Design the folding arm that carries one motor of a small quadcopter; 200,000 are needed a year. Datum is the hinge axis, at the floor of a 9.7 mm high slot in the body. A 6 mm post passes through the arm, which folds 134° anticlockwise seen from above. When open, it meets a stop face 3.6 mm behind the axis and at least 8 mm to its right, looking outward. A coil spring of 7.8 mm diameter round the post pushes the arm up with up to 14.5 N. It stands on a detent ring, 1.6 mm thick and 1.8 mm above the slot's floor, which rises 1 mm as the arm turns. The motor stands 51 mm out and 11.2 mm up, on three M1.6 screws, 4 mm long, on a 9 mm circle; its coils begin 2.7 mm above its seat, and its bell is 17.4 mm wide. Three 0.8 mm wires run from it and leave upward, 5.9 mm right of the axis. A 1.2 mm cover closes the underside with screws at 16 and 36 mm, and its 21.3 mm spigot enters below the motor. Thrust is 0.9 N, and knocks at the motor reach 15 N.

Stiffness for little mass, and a way for the wires, both call for a hollow arm. I mould it in ABS as a channel open below, 16.4 mm wide and 9.4 mm high with walls of about 1.2 mm. A 15 N knock gives 610 N mm some 10 mm out from the hinge. The channel's modulus of 49 mm³ keeps that to 12 MPa, even without the cover.

The root is round, so it can turn in the slot. A square shoulder on its right side meets the stop. A cup round the pivot guides the spring.

The pod is 23.8 mm wide. Its 18.6 mm well clears the bell, and a 2.1 mm floor carries the motor.

Two bosses take the cover's screws, and eight small ribs key its edges, so the two twist as a closed box. A further rib grips the wires against the first boss, and a chamfered slot lets them out beside the pivot.

CAD program (build123d, mm):

```python
"""Arm A. It lies along x from its hinge, which is the z axis; the floor of the body's slot is at z = 32.3."""

import math
from build123d import *

WALL = 1.2
DRAFT = 1
FINE_DRAFT = 0.6  # ribs, pins, bores and long slides
PILOT_D = 1.35
BOSS_D = 3.8
ARM_LENGTH = 51
SLOT_BOTTOM = 32.3
STOP_U = -3.6
PIVOT_D, PIVOT_PLAY = 6, 0.2
DETENT_Z = 34.1
DETENT_THICK = 1.6
TOOTH_Z = 31.3
DETENT_LIFT = SLOT_BOTTOM - TOOTH_Z
CUP_Z = DETENT_Z + DETENT_THICK + DETENT_LIFT + 0.3
SPRING_D = 7.8
ARM_HALF, ARM_BOTTOM, ARM_TOP = 8.2, 32.5, 41.9
POD_R, POD_TOP, POD_EDGE, WELL_R = 11.9, 49.3, 0.5, 9.3
MOTOR_Z, POD_FLOOR = 43.5, 2.1  # the floor keeps the motor's screws 0.8 short of its coils
COVER_SCREW_US = (16, 36)
COVER_BOSS_Z = 35.4
ARM_VENT_U, ARM_VENT_PITCH, ARM_VENT_V = 23.2, 5.4, 4.9
WIRE_R, WIRE_GRIP = 5.9, 1.5  # the motor wires' way past the pivot, and the gap that grips them in the arm
MOUNT_R = 4.5
MOUNT_ANGLES = (0, 120, 240)
MOTOR_SCREW_D = 1.6


def level(axis, at):
    """The sketch plane square to an axis: (y, z) across x, (x, z) across y, (x, y) across z."""
    return {"x": Plane.YZ.offset(at), "y": Plane.XZ.offset(-at), "z": Plane.XY.offset(at)}[axis]


def lean(height, draft=DRAFT):
    return abs(height) * math.tan(math.radians(draft))


def polar(radius, angle, x=0, y=0):
    return x + radius * math.cos(math.radians(angle)), y + radius * math.sin(math.radians(angle))


def rect(x0, x1, y0, y1, r=0):
    return [(x0, y0, r), (x1, y0, r), (x1, y1, r), (x0, y1, r)]


def outline(corners, inset=0):
    """The edges of a closed outline through corners (x, y) or (x, y, radius), moved inward by inset."""
    points = [Vector(*c[:2]) for c in corners]
    if sum(a.cross(b).Z for a, b in zip(points, points[1:] + points[:1])) < 0:
        return outline(corners[::-1], inset)
    turns = []
    for k, corner in enumerate(corners):
        into, out = (points[k] - points[k - 1]).normalized(), (points[(k + 1) % len(points)] - points[k]).normalized()
        bend = math.atan2(into.cross(out).Z, into.dot(out))
        inward = Vector(-into.Y - out.Y, into.X + out.X).normalized()
        tip, side = points[k] + inward * (inset / math.cos(bend / 2)), math.copysign(1, bend)
        radius = max(corner[2] - side * inset, 0.15) if corner[2:] and corner[2] else 0
        reach = radius * math.tan(abs(bend) / 2)
        turns.append((tip - into * reach, tip + inward * (side * radius * (1 / math.cos(bend / 2) - 1)), tip + out * reach))
    edges = []
    for (start, middle, end), following in zip(turns, turns[1:] + turns[:1]):
        if (end - start).length > 1e-6:
            edges.append(Edge.make_three_point_arc(start, middle, end))
        if (following[0] - end).length > 1e-6:
            edges.append(Edge.make_line(end, following[0]))
    return edges


def stacked(corners, steps, axis="z"):
    """A solid through the outline at each of steps (place along the axis, inset); its walls are planes and cones."""
    rings = [[level(axis, at) * edge for edge in outline(corners, inset)] for at, inset in steps]
    faces = [Face(Wire(rings[0])), Face(Wire(rings[-1]))]
    for a, b in (pair for lower, upper in zip(rings, rings[1:]) for pair in zip(lower, upper)):
        if a.geom_type == GeomType.LINE:
            faces.append(Face(Wire.make_polygon([a @ 0, a @ 1, b @ 1, b @ 0])))
        elif (a.arc_center - b.arc_center).cross(a.normal()).length < 1e-7:
            faces.append(Face.revolve(Edge.make_line(a @ 0, b @ 0), math.degrees(a.length / a.radius), Axis(a.arc_center, (a % 0).cross(a % 0.1))))
        else:
            faces.append(Face.make_surface_from_curves(a, b))
    return Solid(Shell(faces)).fix()


def prism(corners, start, end, draft=DRAFT, axis="z", inset=0, edge=0):
    """An outline extruded from start to end, narrowing by draft, with a chamfer of edge at the end."""
    shoulder = end - math.copysign(edge, end - start)
    steps = [(start, inset), (shoulder, inset + lean(shoulder - start, draft))]
    return stacked(corners, steps + ([(end, steps[1][1] + edge)] if edge else []), axis)


def slab(corners, start, end, axis="z", inset=0):
    return prism(corners, start, end, 0, axis, inset)


def turned(steps, at=(0, 0), axis="z"):
    """A round body about an axis through at, from steps (diameter, place along the axis); its seam lies off the main planes."""
    sign = -1 if axis == "y" else 1
    points = [(0, steps[0][1]), *steps, (0, steps[-1][1])]
    profile = Face(Wire.make_polygon([(d / 2, 0, sign * along) for d, along in points]))
    return level(axis, 0) * Solid.revolve(profile, 360, Axis.Z).rotate(Axis.Z, 17).translate(Vector(*at))


def peg(at, d, start, end, draft=FINE_DRAFT, axis="z", edge=0):
    """A boss, pin or hole of diameter d at start that narrows by draft toward its end, and is chamfered there by edge."""
    tip = d - 2 * lean(end - start, draft)
    ends = [(tip, end - math.copysign(edge, end - start)), (tip - 2 * edge, end)] if edge else [(tip, end)]
    return turned([(d, start), *ends], at, axis)


def pilot(at, mouth, depth, axis="z", d=PILOT_D):
    """The cored hole for a thread-forming screw, with a lead-in; depth is signed."""
    return turned([(d + 0.5, mouth), (d, mouth + math.copysign(0.3, depth)), (d, mouth + depth)], at, axis)


def handed(corners, hand):
    return [(u, hand * v, *rest) for u, v, *rest in corners]


POD = (ARM_LENGTH, 0)
BEAM = [(-ARM_HALF, -ARM_HALF, ARM_HALF), (ARM_LENGTH, -ARM_HALF), (ARM_LENGTH, ARM_HALF), (-ARM_HALF, ARM_HALF, ARM_HALF)]
MOTOR_SCREWS = [polar(MOUNT_R, a, *POD) for a in MOUNT_ANGLES]
COVER_KEYS = [rect(u - 0.6, u + 0.6, s * (ARM_HALF - 2.9), s * (ARM_HALF - 0.4), 0.4) for u in (ARM_VENT_U + (k - 0.5) * ARM_VENT_PITCH for k in range(4)) for s in (-1, 1)]


def arm_room(wall=WALL, foot=ARM_BOTTOM):
    return [prism(BEAM, foot, ARM_TOP - wall, inset=wall - 0.05), peg(POD, 2 * (POD_R - wall + 0.1), foot, MOTOR_Z - POD_FLOOR * wall / WALL, DRAFT)]


def arm_recesses(hand):
    """The motor's well, the vents, the holes for the motor, and two slots for its wires, whose contacts go into their plug after threading."""
    cuts = [turned([(2 * WELL_R + 0.6, POD_TOP), (2 * WELL_R + 0.2, POD_TOP - 0.3), (2 * WELL_R, MOTOR_Z)], POD)]
    cuts += [prism(rect(u - 1.5, u + 1.5, v - 0.5, v + 0.5, 0.3), ARM_TOP + 0.1, ARM_TOP - WALL - 0.1, 0)
             for u in (ARM_VENT_U + k * ARM_VENT_PITCH for k in range(3)) for v in (-ARM_VENT_V, ARM_VENT_V)]
    floor = MOTOR_Z - POD_FLOOR
    cuts += [peg(at, MOTOR_SCREW_D + 0.2, MOTOR_Z, floor, 0) for at in MOTOR_SCREWS] + [peg(POD, 4, MOTOR_Z, floor, 0)]
    cuts += [slab(rect(ARM_LENGTH - 7.6, ARM_LENGTH - 4.4, -1.5, 1.5, 0.6), MOTOR_Z, floor)]
    return cuts + [stacked(handed(rect(-1.8, 5.8, -WIRE_R - 0.95, 0.95 - WIRE_R, 0.5), hand), [(ARM_TOP - WALL, 0), (ARM_TOP - 0.3, 0), (ARM_TOP, -0.3)])]


hand = 1

with BuildPart() as part:
    add(prism(BEAM, ARM_BOTTOM, ARM_TOP, edge=0.6))
    add(prism(handed([(STOP_U, -ARM_HALF - 1.2), (4, -ARM_HALF + 0.3), (0, -ARM_HALF + 1.7), (STOP_U, -ARM_HALF + 1.7)], hand), ARM_BOTTOM, ARM_TOP - 0.7))
    add(turned([(2 * (POD_R - POD_EDGE), ARM_BOTTOM), (2 * POD_R, ARM_BOTTOM + POD_EDGE), (2 * POD_R - 0.4, POD_TOP - 1.2), (2 * POD_R - 2.8, POD_TOP)], POD))
    add(arm_room(), mode=Mode.SUBTRACT)
    # the spring's cup, screw bosses, a rib that grips the wires against the first, and ribs that key the cover, so that arm and cover twist as a closed box
    add(peg((0, 0), SPRING_D + 1.9, CUP_Z, ARM_TOP - 0.5, -FINE_DRAFT))
    grip = BOSS_D / 2 + WIRE_GRIP
    add(prism(handed(rect(COVER_SCREW_US[0] - 1.8, COVER_SCREW_US[0] + 1.8, -grip - 1.2, -grip, 0.5), hand), ARM_TOP - 0.5, CUP_Z - 0.5, FINE_DRAFT, edge=0.25))
    add([peg((u, 0), BOSS_D, COVER_BOSS_Z, ARM_TOP - 0.5, -FINE_DRAFT) for u in COVER_SCREW_US])
    add([prism(key, ARM_BOTTOM, ARM_TOP - 0.5, -FINE_DRAFT) for key in COVER_KEYS])
    roof = ARM_TOP - WALL
    add(turned([(SPRING_D + 0.3, CUP_Z), (SPRING_D + 0.2, roof), (PIVOT_D + PIVOT_PLAY + 0.3, roof), (PIVOT_D + PIVOT_PLAY - 0.06, roof + 0.2), (PIVOT_D + PIVOT_PLAY - 0.06, ARM_TOP)]), mode=Mode.SUBTRACT)
    add([pilot((u, 0), COVER_BOSS_Z, 5) for u in COVER_SCREW_US], mode=Mode.SUBTRACT)
    add(arm_recesses(hand), mode=Mode.SUBTRACT)

result = part.part
```
